- Lets a spring bolt lock an instrument's door while hot parts are behind it. 200 a year.
- Datum: the mounting face on the door's inner liner; y into the cabinet, z up.
- Two M4 threaded bushes lie behind the liner at x = ±8, z = -11.
- A cabinet flange at y = 14 to 16 has a window 17 wide and 8 high, its middle at x = 1, z = 2.
- Behind it, at y = 26, a 6 mm bolt comes down to z = -2. Its case ends at z = 7. The bolt has a bevel, so the closing door can push it up.
- The door swings about an upright axis 191 mm to the left, so whatever enters the window moves on an arc.
- Load: 150 N when somebody pulls at the locked door.

The bolt is 26 mm behind the liner and drops from above, so the keeper is an angle: a foot on the liner and a flat tongue through the window. It is 2 mm stainless 304, laser-cut, folded once and tumbled. Bare, it has no paint for the bolt to scrape off.

The tongue is 12 wide in a 17 mm window, which leaves room for the door's arc. It lies at z = 0 to 2, so the bolt reaches 2 mm below it. It is 34 long, with a 7 x 8 slot round the bolt that gives 0.5 of play sideways and 1 fore and aft. Beside the slot 2 x 2.5 x 2 = 10 mm² remain, and 150 N makes 15 MPa.

The upright leg is worse off: 150 N acts 6 mm above the wide foot and bends the 12 x 2 section with 900 / 8 = 112 MPa, about half the yield strength. The foot spreads to 28 mm for the two screws.

The part in FreeCAD (millimetres):

```python
"""Lock keeper. Its tongue reaches through the cabinet's flange and takes the lock's bolt."""

import math

import FreeCAD as App
import Part
from FreeCAD import Vector

UP = Vector(0, 0, 1)
RIGHT = Vector(1, 0, 0)
AFT = Vector(0, 1, 0)
SIDES = (-1, 1)
CLEAR = {3: 3.4, 4: 4.5, 5: 5.5}
TOWER = 244
SKIN = 1.2
WALL = 2
MID = TOWER / 2
FRONT = 24
LINER_T, LINER_Y = 0.8, SKIN + 8
KEEPER, KEEPER_W, KEEPER_REACH = Vector(MID + 78, LINER_Y + LINER_T, 320), 12, 34  # the root of its tongue, on the door's liner
KEEPER_BUSHES = [Vector(KEEPER.x + 8 * s, SKIN, KEEPER.z - 11) for s in SIDES]
LOCK = Vector(KEEPER.x, FRONT + WALL + 10, KEEPER.z + 7)
BOLT_D = 6


def holes(points, way, d, reach=9):
    """Through holes that reach to both sides of their points."""
    return [Part.makeCylinder(d / 2, 2 * reach, p - way * reach, way) for p in points]


def window(point, w, h, reach=9):
    """Through opening along z, a slot with w along x and the longer h along y."""
    r, c = w / 2, (h - w) / 2
    base = point - UP * reach
    a, b = base + Vector(r, -c, 0), base + Vector(r, c, 0)
    p, q = base + Vector(-r, c, 0), base + Vector(-r, -c, 0)
    outline = Part.Wire([
        Part.LineSegment(a, b).toShape(),
        Part.Arc(b, base + Vector(0, c + r, 0), p).toShape(),
        Part.LineSegment(p, q).toShape(),
        Part.Arc(q, base + Vector(0, -c - r, 0), a).toShape(),
    ])
    return Part.Face(outline).extrude(UP * (2 * reach))


def strip(width, reach, low, t):
    """Folded sheet along x: a tongue aft and a leg down. The inside radius is one thickness."""
    x = -width / 2
    centre = Vector(x, 2 * t, -t)
    diagonal = Vector(0, -math.sqrt(0.5), math.sqrt(0.5))
    top, back = Vector(x, 2 * t, t), Vector(x, 0, -t)
    under, front = Vector(x, 2 * t, 0), Vector(x, t, -t)
    tip, tip_under = Vector(x, reach, t), Vector(x, reach, 0)
    toe, toe_front = Vector(x, 0, low), Vector(x, t, low)
    section = Part.Wire([
        Part.LineSegment(tip, top).toShape(),
        Part.Arc(top, centre + diagonal * (2 * t), back).toShape(),
        Part.LineSegment(back, toe).toShape(),
        Part.LineSegment(toe, toe_front).toShape(),
        Part.LineSegment(toe_front, front).toShape(),
        Part.Arc(front, centre + diagonal * t, under).toShape(),
        Part.LineSegment(under, tip_under).toShape(),
        Part.LineSegment(tip_under, tip).toShape(),
    ])
    return Part.Face(section).extrude(RIGHT * width)


foot = [p - KEEPER for p in KEEPER_BUSHES]
low, half = foot[0].z - 6, foot[1].x + 6

pad = Part.makeBox(2 * half, WALL, 12, Vector(-half, 0, low))
pad = pad.makeFillet(2, [e for e in pad.Edges if abs(e.Length - WALL) < 1e-4])

keeper = strip(KEEPER_W, KEEPER_REACH, low, WALL).fuse(pad).removeSplitter()
tongue_corners = [
    e for e in keeper.Edges
    if abs(e.CenterOfMass.y - KEEPER_REACH) < 1e-4 and abs(e.Length - WALL) < 1e-4
]
keeper = keeper.makeFillet(2, tongue_corners)
keeper = keeper.cut(window(Vector(0, LOCK.y - KEEPER.y, 0), BOLT_D + 1, BOLT_D + 2))
for hole in holes(foot, AFT, CLEAR[4], 12):
    keeper = keeper.cut(hole)

result = keeper
Part.show(result)
```
